- Six of these hold a removable sheet cover on a machine housing; 1,200 a year.
- Each sits on the inside of a 5 mm steel side wall.
- The cover is 1.5 mm sheet and lies on the tab. Its 4.5 mm hole is 5 mm from the wall's inner face.
- The screws are M4 x 6, put in from outside. Their ends should not stand out below, where hands reach in.
- A hand leaning on the cover may put 200 N on one tab.
- The cover comes off for service, so the thread must last.

I want a thread that survives repeated opening, and the cover's own 1.5 mm is too thin to hold one. So each tab is a small block of S235, 10 x 20 mm and 5 mm thick, laser-cut, welded to the wall along its 20 mm side and tapped M4 through the middle.

The 10 mm width puts the hole 5 mm from the wall, under the cover's hole. The screw passes 1.5 mm of cover and has 4.5 mm left, more than six turns of thread, and its end stays inside the 5 mm tab.

A 200 N push at the hole bends the tab's root with 1 N m, or 1,000/(20 x 25/6) = 12 MPa. The tab is flat and alike with either face up and either long side to the wall, so only a quarter turn can go wrong: welded by a 10 mm end, it has its hole 10 mm from the wall, 5 mm off the cover's. The welder must see that a 20 mm side lies on the wall.

The part in build123d (millimetres):

```python
"""Cover tab."""

from build123d import *

tab_w, tab_l, tab_t = 10, 20, 5


def flat(points, plane=Plane.XY, rounds=()):
    """A polygon; rounds lists (corner's number, radius)."""
    with BuildSketch() as s:
        Polygon(*points, align=None)
        for k, radius in rounds:
            fillet(s.vertices().sort_by_distance((*points[k], 0))[0], radius)
    return plane * s.sketch


def discs(points, d, plane=Plane.XY):
    with BuildSketch(plane) as s:
        with Locations(*points):
            Circle(d / 2)
    return s.sketch


def oblong(x0, x1, y0, y1, plane=Plane.XY, r=0):
    return flat([(x0, y0), (x1, y0), (x1, y1), (x0, y1)], plane, [(k, r) for k in range(4) if r])


def drill(plane, points, d, depth):
    extrude(discs(points, d, plane), -depth, mode=Mode.SUBTRACT)


with BuildPart() as p:
    extrude(oblong(-tab_w / 2, tab_w / 2, -tab_l / 2, tab_l / 2), -tab_t)
    drill(Plane.XY, [(0, 0)], 4, tab_t)

result = p.part
```
